The right front quarter of a humanoid robot's chest cover; 10 a year.

- Datum: x to the robot's left, y to the rear, z from the floor.
- Bonded to the left front quarter at x = 0; meets the back cover at y = 12.
- Frame: top face at z = 985, with an M4 thread at x -19, y -36.
- Shoulder support: top face at z = 1,040, with an M3 thread at x -140, y 2. A hand may lean there with 100 N.
- Shoulder motor: 35 mm round, along x from -56 to -126, at y -63, z 969.
- The arm swings about y 0, z 925, outboard of x = -112. Raised furthest, it points forward and up at 45 degrees, and needs 46 mm on each side of that line at x = -160.
- Styling: widest at 163 mm from the centre, shoulders rising to about z = 1,055, front at y = -135.
- The neck and the bowing waist need openings.

The shell curves in every direction and needs ribs and pads inside. Sintered PA12 gives all of these without a mould.

The wall is 3 mm. Along x = 0 a rib, 3 mm wide and 6 mm deep at the front, stiffens the edge and widens the bonding face; it thins to about 2 mm at the neck and the waist. At the back cover the edge stops 0.2 mm short of the seam.

Two places carry the shell. A shelf, 4 mm thick, lies on the frame at z = 985 and takes the M4 screw. Under the shoulder a solid pad rests on the support at z = 1,040, so a leaning hand presses straight into it. Its M3 screw sits in a recess from above, with 6 mm of nylon under the head.

The armhole opens round the motor with a 38 mm radius, which leaves about 9 mm to the motor's case. It flares to nearly 51 mm at the shoulder's tip, and so clears the raised arm by about 2 mm at the tightest side.

The part in build123d (millimetres):

```python
"""Right chest shell."""

from bisect import bisect
from collections import namedtuple
from functools import cache
from math import copysign, cos, hypot, pi, radians, sin
from build123d import *

FAR = 600  # a cutter of this length passes through anything
CLEAR = {1.6: 1.8, 2: 2.4, 2.5: 2.9, 3: 3.4, 4: 4.5, 5: 5.5, 6: 6.6, 8: 9}
COUNTERBORE = {2: (4.4, 2.2), 3: (6.5, 3.3), 4: (7.5, 4.4), 5: (9.5, 5.4), 6: (11, 6.4), 8: (14.5, 8.6)}
CORNER = 3.5  # inside radius that a 6 mm cutter leaves
Motor = namedtuple("Motor", "name sold_as stages pilot shaft reach hold screw circle count grams place", defaults=[None])
ABSOLUTE = "battery-backed multi-turn absolute serial encoder"
TURN_MOTOR = Motor("Small twist gearmotor", f"DC geared servo motor 24 V 10 W, planetary 66:1, keyed shaft on two ball bearings for 150 N at 10 mm, with {ABSOLUTE}",
                   ((26, 30), (21, 30), (18, 4)), 13, 6, 12, "key", 2, 20, 3, 160)
Bearing = namedtuple("Bearing", "name bore d width inner outer")
B6804 = Bearing("6804", 20, 32, 7, 23.8, 24)
Twist = namedtuple("Twist", "name module teeth pinion hub bearing motor gap screw circle bridge")  # hub: of the pinion, diameter and length; gap: from the block to what the gear carries
SMALL_TWIST = Twist("Small twist", 0.8, 62, 20, (12, 2.5), B6804, TURN_MOTOR, 11, 3, 36, False)
GEAR_ROOM = 0.8
GEAR_GUARD_WALL = 2.4
TOP_Z = 985
CHEST_ROWS = [(0, -135, 100, 846, 1028, 925, 985), (50, -128, 98, 858, 1033, 930, 988), (85, -112, 95, 890, 1046, 950, 995),
              (112, -96, 90, 935, 1055, 985, 1005), (135, -80, 82, 970, 1054, 1005, 1012), (152, -60, 64, 992, 1044, 1015, 1017),
              (160, -38, 42, 1004, 1033, 1018, 1018), (163, -16, 20, 1012, 1024, 1018, 1018)]
CHEST_FULLNESS, CHEST_SEAM_Y, CHEST_SEAM_GAP = 2.4, 12, 0.4
CHEST_WALL, CHEST_RIB = 3, (3, 6)
ARMHOLE = [(104, 800), (98, 890), (88, 930), (85, 958), (94, 988), (116, 1004), (140, 1009), (170, 1008)]
ARMHOLE_ROUND = (-56, 978, 38, 52)  # the armhole swells round the pitch motor, and flares for the raised arm: back, up, inner and outer radius
NECK_HOLE, WAIST_OPENING = (64, 66, -4), [(-70, 800), (-84, 880), (-84, 960), (66, 960), (66, 905), (108, 800)]
SHELF_WIDTH, SHELF_HEIGHT, SHELF_EDGE, SHELL_SCREWS = 56, 4, (-29, 51), (19, (-36, 57))
HORN_X, HORN_PAD_Z, HORN_SCREW_Y = 140, 1040, 10
TILT_Y = 8


def sind(angle):
    return sin(radians(angle))


def cosd(angle):
    return cos(radians(angle))


def facing(origin, out, x=None):
    """A work plane on a face, looking out of the metal."""
    return Plane(origin, x_dir=x, z_dir=out) if x else Plane(origin, z_dir=out)


UP, DOWN = (Align.CENTER, Align.CENTER, Align.MIN), (Align.CENTER, Align.CENTER, Align.MAX)
X = Vector(1, 0, 0)
Z = Vector(0, 0, 1)


def spots(points, out):
    return Locations(*[facing(Vector(point), out).location for point in points])


def drill(points, d, depth=None, out=Z):
    """Holes at the points, against the direction out; right through if no depth is given."""
    with spots(points, out):
        Cylinder(d / 2, depth or 2 * FAR, align=DOWN if depth else Align.CENTER, mode=Mode.SUBTRACT)


def block(x, y, z, mode=Mode.ADD):
    """A box between the limits x, y and z."""
    with Locations((sum(x) / 2, sum(y) / 2, sum(z) / 2)):
        Box(abs(x[1] - x[0]), abs(y[1] - y[0]), abs(z[1] - z[0]), mode=mode)


def rod(d, low, high, at=(0, 0), mode=Mode.ADD):
    with Locations((*at, min(low, high))):
        Cylinder(d / 2, abs(high - low), align=UP, mode=mode)


def outline(points, radius=0.0, discs=(), blend_r=CORNER, plane=Plane.XY):
    """A polygon with rounded corners, joined to discs (x, y, r); inside corners take the cutter's radius."""
    with BuildSketch(plane) as sketch:
        area = sum(a[0] * b[1] - a[1] * b[0] for a, b in zip(points, [*points[1:], points[0]]))
        Polygon(*(points if area > 0 else points[::-1]), align=None)
        for x, y, r in discs:
            with Locations((x, y)):
                Circle(r)
        face, inner, outer = sketch.face(), [], []
        for vertex in face.outer_wire().vertices():
            near = sum(face.is_inside(Vector(vertex) + Vector(cosd(a), sind(a)) * 0.05) for a in range(3, 360, 6))
            (inner if near > 31 else outer if near < 29 else []).append(Vector(vertex))
        for group, r in ((inner, blend_r), (outer, radius)):
            if group and r:
                fillet([v for v in sketch.vertices() if any((Vector(v) - p).length < 1e-4 for p in group)], r)
    return sketch.sketch


def twist_centres(twist):
    return twist.module * (twist.teeth + twist.pinion) / 2


def at_z(points, z):
    return [(x, y, z) for x, y in points]


def blend(rows, at):
    """The row at a station, on curves that pass through the given rows and never overshoot them."""
    steps = [b[0] - a[0] for a, b in zip(rows, rows[1:])]
    rates = [[(v - u) / h for u, v in zip(a, b)] for a, b, h in zip(rows, rows[1:], steps)]
    slopes = [rates[0], *([2 * p * q / (p + q) if p * q > 0 else 0 for p, q in zip(a, b)] for a, b in zip(rates, rates[1:])), rates[-1]]
    k = min(max(bisect([row[0] for row in rows], at) - 1, 0), len(steps) - 1)
    h, t = steps[k], (at - rows[k][0]) / steps[k]
    return [(1 + 2 * t) * (1 - t) ** 2 * a + t * (1 - t) ** 2 * h * p + t * t * (3 - 2 * t) * b + t * t * (t - 1) * h * q
            for a, b, p, q in zip(rows[k], rows[k + 1], slopes[k], slopes[k + 1])]


def oval(u0, u1, v0, v1, v_at_u0, v_at_u1, fullness, count=28):
    """Points round an oval in the box u0..u1, v0..v1, starting at v0; fullness 2 is an ellipse."""
    points = []
    for k in range(count):
        c, s = sin(2 * pi * k / count), -cos(2 * pi * k / count)
        reach = (abs(c) ** fullness + abs(s) ** fullness) ** (-1 / fullness)
        middle = v_at_u0 + (v_at_u1 - v_at_u0) * (1 + c * reach) / 2
        points.append(((u0 + u1) / 2 + (u1 - u0) / 2 * c * reach, middle + abs(s * reach) * ((v1 if s > 0 else v0) - middle)))
    return points


def skin(rings, wall=0.0):
    """A solid lofted through flat, parallel rings of points; with a wall, the room inside it."""
    wires = []
    flat = (rings[0][1] - rings[0][0]).cross(rings[0][len(rings[0]) // 2] - rings[0][0]).normalized()
    for i, ring in enumerate(rings):
        before, after, count = rings[max(i - 1, 0)], rings[min(i + 1, len(rings) - 1)], len(ring)
        centre, points = sum(ring, Vector()) / count, []
        for k, point in enumerate(ring):
            out = (ring[(k + 1) % count] - ring[k - 1]).cross(flat).normalized()
            out *= copysign(1, out.dot(point - centre))
            run = after[k] - before[k]
            points.append(point - out * wall * hypot(1, run.dot(out) / run.dot(flat)))
        wires.append(Wire([Edge.make_spline(points, periodic=True, parameters=list(range(count + 1)))]))
    return Solid.make_loft(wires)


def stations(start, end, count, closed=False):
    """Evenly spaced stations; on a closed body they crowd toward its round ends."""
    shares = [(1 - cos(pi * (k + 1) / (count + 1)) / cos(pi / (count + 1))) / 2 if closed else k / (count - 1) for k in range(count)]
    return [start + (end - start) * share for share in shares]


@cache
def chest_body(wall=0.0):
    rows = [(-row[0], *row[1:]) for row in CHEST_ROWS[:0:-1]] + CHEST_ROWS
    tip = rows[-1][0] - (2 * wall if wall else 0)
    rings = [[Vector(x, y, z) for y, z in oval(*blend(rows, x)[1:], CHEST_FULLNESS)] for x in stations(-tip, tip, 31, closed=True)]
    return skin(rings, wall)


def horn_screws(front):
    return [(side * HORN_X, CHEST_SEAM_Y + (-HORN_SCREW_Y if front else HORN_SCREW_Y), HORN_PAD_Z + 6) for side in (1, -1)]


def shell_screws(front):
    return [(side * SHELL_SCREWS[0], SHELL_SCREWS[1][not front]) for side in (1, -1)]


@cache
def chest_shell(front):
    way = -1 if front else 1
    with BuildPart() as inside:  # the rib, the shelf that rests on the frame, and a pad in each horn
        block((-CHEST_RIB[0], CHEST_RIB[0]), (way * NECK_HOLE[0], way * FAR), (0, 3 * FAR))
        add(chest_body(CHEST_WALL).moved(Pos(0, -way * CHEST_RIB[1], 0)), mode=Mode.SUBTRACT)
        block((-SHELF_WIDTH / 2, SHELF_WIDTH / 2), (SHELF_EDGE[not front], way * FAR), (TOP_Z, TOP_Z + SHELF_HEIGHT))
        rod(2 * (gear_rooms(SMALL_TWIST)[1] + GEAR_GUARD_WALL + 1), TOP_Z, TOP_Z + SHELF_HEIGHT, (0, TILT_Y + twist_centres(SMALL_TWIST)), Mode.SUBTRACT)  # notches the back cover's shelf round a guard on the neck's gear; the front shelf stays whole
        for side in (1, -1):
            block((side * HORN_X - 8, side * HORN_X + 8), (CHEST_SEAM_Y - 20, CHEST_SEAM_Y + 20), (HORN_PAD_Z, HORN_PAD_Z + 30))
    with BuildPart() as room:
        add(chest_body(CHEST_WALL))
        add(inside.part, mode=Mode.SUBTRACT)
    with BuildPart() as part:
        add(chest_body())
        add(room.part, mode=Mode.SUBTRACT)
        with BuildSketch(Plane.XZ):
            with BuildLine():
                Spline(*ARMHOLE)
                Polyline(ARMHOLE[-1], (FAR, ARMHOLE[-1][1]), (FAR, ARMHOLE[0][1]), ARMHOLE[0])
            make_face()
            mirror(about=Plane.YZ)
        extrude(amount=FAR, both=True, mode=Mode.SUBTRACT)
        for side in (1, -1):
            with spots([(side * ARMHOLE[3][0], *ARMHOLE_ROUND[:2])], X * side):
                Cone(*ARMHOLE_ROUND[2:], ARMHOLE[-1][0] - ARMHOLE[3][0], align=UP, mode=Mode.SUBTRACT)
        with BuildSketch(Plane.XY.offset(TOP_Z + 2 * SHELF_HEIGHT)):
            with Locations((0, NECK_HOLE[2])):
                Ellipse(*NECK_HOLE[:2])
        extrude(amount=FAR, mode=Mode.SUBTRACT)
        extrude(outline(WAIST_OPENING, plane=Plane.YZ), amount=FAR, both=True, mode=Mode.SUBTRACT)
        block((-FAR, FAR), (CHEST_SEAM_Y + way * CHEST_SEAM_GAP / 2, -way * FAR), (0, 3 * FAR), Mode.SUBTRACT)
        drill(at_z(shell_screws(front), TOP_Z + 2 * SHELF_HEIGHT), CLEAR[4], 3 * SHELF_HEIGHT)
        drill(horn_screws(front), CLEAR[3], 12)
        drill(horn_screws(front), COUNTERBORE[3][0], 20, -Z)
    return part.part


def gear_rooms(twist):
    """Radii of the room round a twist gear and round its pinion."""
    return [twist.module * (count / 2 + 1) + GEAR_ROOM for count in (twist.teeth, twist.pinion)]


front = True
side = -1

shell = chest_shell(front)
with BuildPart() as part:
    add(shell)
    split(bisect_by=Plane.YZ, keep=Keep.TOP if side > 0 else Keep.BOTTOM)

result = part.part
```
